The driven half of a reverse lock: a coil spring in a fixed ring lets the motor turn a shaft, but jams when the shaft pushes back.

- Datum: the lower end, z = 0, on the shaft's axis; angles are seen from above.
- Shaft: 3.98 mm, with a flat 1.5 mm from the axis facing 90°. It comes from above and ends at z = 0.2. The part is glued on it.
- Ball bearing above: inner ring face at z = 7.3, 7.6 mm across. The outer ring beside it stands still.
- Coil: 11 mm inside, z = 0 to 6.9. Its two 1 mm tangs point inward at 0 and 270°. Their sides that face each other lie 1.6 mm from the axis.
- Driver: posts fill 0 to 107° and 163 to 270°, out to 5.3 mm radius, round a 5.84 mm bore. Their inner corners at 107 and 163° are rounded to 1.1 mm. They stand on a disc whose top is at z = -0.2, and end at z = 6.9 with a 0.3 mm chamfer.
- Torque: 0.41 N m from the driver, 0.27 N m from the shaft.
- Greased; 1,000 a year.

Two jobs share one section. Between the tangs stands a claw, whose two faces lie 2.05 mm from the axis, parallel to the tangs and 0.45 mm from them. When the shaft pushes back, a face meets its tang and swells the coil. Opposite, a solid dog from 115 to 155° takes the drive. The driver's posts reach it after 8°, so the spring is released first and carries no drive torque.

Root radius, rounded posts and chamfers leave 1.4 x 6.3 mm of the dog's face to bear. At its middle, 4.6 mm from the axis, 0.41 N m puts 89 N on it, or 10 MPa. Claw and dog end at 5.3 mm radius, 0.2 mm inside the coil.

The 5.8 mm hub stands 0.4 mm above them, so that only the bearing's inner ring is touched. Its bore has a flat for the shaft.

The part is turned from heat-treated 42CrMo4, which needs no hardening afterwards. Claw and dog are milled with 1 mm root radii, and the bore is broached.

The part in FreeCAD (millimetres):

```python
"""Lock output."""

from math import cos, radians, sin, sqrt

import FreeCAD as App
import Part
from FreeCAD import Vector

LEAD = 0.3  # lead-in chamfer of bores and shaft ends
PLAY = 0.04  # by which the bore is wider than 4 mm, for the glue


def polar(radius, angle):
    return Vector(radius * cos(radians(angle)), radius * sin(radians(angle)), 0)


BEARING_W = 4
BEARING_Z = 50.5
RING_WEB = 1
LOWER_BEARING_Z = BEARING_Z - RING_WEB - BEARING_W
COIL_WIRE = 1
TANG_R = 1.1
CLAW_R, CLAW_Z, CLAW_H, CLAW_FILLET, LOCK_HUB_D = 5.3, 38.2, 6.9, 1, 5.8
CLAW_FACE = TANG_R + COIL_WIRE / 2 + 0.45  # from the axis: the claw's faces lie along the tangs, and meet them at the root
DOG = (115, 155)
SHAFT_D, SHAFT_FLAT = 4, 1.5  # the flat's distance from the axis


def flatted(d, flat):
    """A round section with a flat toward +y."""
    half = sqrt((d / 2) ** 2 - flat ** 2)
    left, right = Vector(-half, flat, 0), Vector(half, flat, 0)
    arc = Part.Arc(left, Vector(0, -d / 2, 0), right)
    return Part.Face(Part.Wire([arc.toShape(), Part.makeLine(right, left)]))


def flank(angle, offset, side):
    """A face along the angle, offset outward from the axis: hub end, middle and outer end of its root fillet, and tip."""
    hub_r = LOCK_HUB_D / 2
    y = offset + CLAW_FILLET
    x = sqrt((hub_r + CLAW_FILLET) ** 2 - y ** 2)
    centre = Vector(x, side * y, 0)
    foot = centre * (hub_r / (hub_r + CLAW_FILLET))
    root = Vector(x, side * offset, 0)
    toward = (foot + root) * 0.5 - centre
    middle = centre + toward * (CLAW_FILLET / toward.Length)
    tip = Vector(sqrt(CLAW_R ** 2 - offset ** 2), side * offset, 0)
    turn = App.Rotation(Vector(0, 0, 1), angle)
    return [turn.multVec(p) for p in (foot, middle, root, tip)]


def output_plan():
    """The hub, the claw that stands between the spring's tangs, and the dog that the driver turns."""
    claw = flank(-90, -CLAW_FACE, -1), flank(0, -CLAW_FACE, 1)
    dog = flank(DOG[0], 0, -1), flank(DOG[1], 0, 1)
    edges = []
    for (start, end), middle, hub_middle, following in (
        (claw, -45, 45, dog),
        (dog, sum(DOG) / 2, 225, claw),
    ):
        edges += [
            Part.Arc(start[0], start[1], start[2]).toShape(),
            Part.makeLine(start[2], start[3]),
            Part.Arc(start[3], polar(CLAW_R, middle), end[3]).toShape(),
            Part.makeLine(end[3], end[2]),
            Part.Arc(end[2], end[1], end[0]).toShape(),
            Part.Arc(end[0], polar(LOCK_HUB_D / 2, hub_middle), following[0][0]).toShape(),
        ]
    return Part.Face(Part.Wire(edges))


height = LOWER_BEARING_Z - CLAW_Z

part = output_plan().extrude(Vector(0, 0, CLAW_H))
part = part.makeChamfer(LEAD, [e for e in part.Edges if e.CenterOfMass.z < 0.001])
part = part.fuse(Part.makeCylinder(LOCK_HUB_D / 2, height - CLAW_H, Vector(0, 0, CLAW_H)))
part = part.cut(flatted(SHAFT_D + PLAY, SHAFT_FLAT + PLAY / 2).extrude(Vector(0, 0, height)))
cone_h = SHAFT_D / 2 + LEAD - SHAFT_FLAT
part = part.cut(Part.makeCone(SHAFT_FLAT, SHAFT_D / 2 + LEAD, cone_h, Vector(0, 0, height - cone_h)))

result = part
Part.show(result)
```
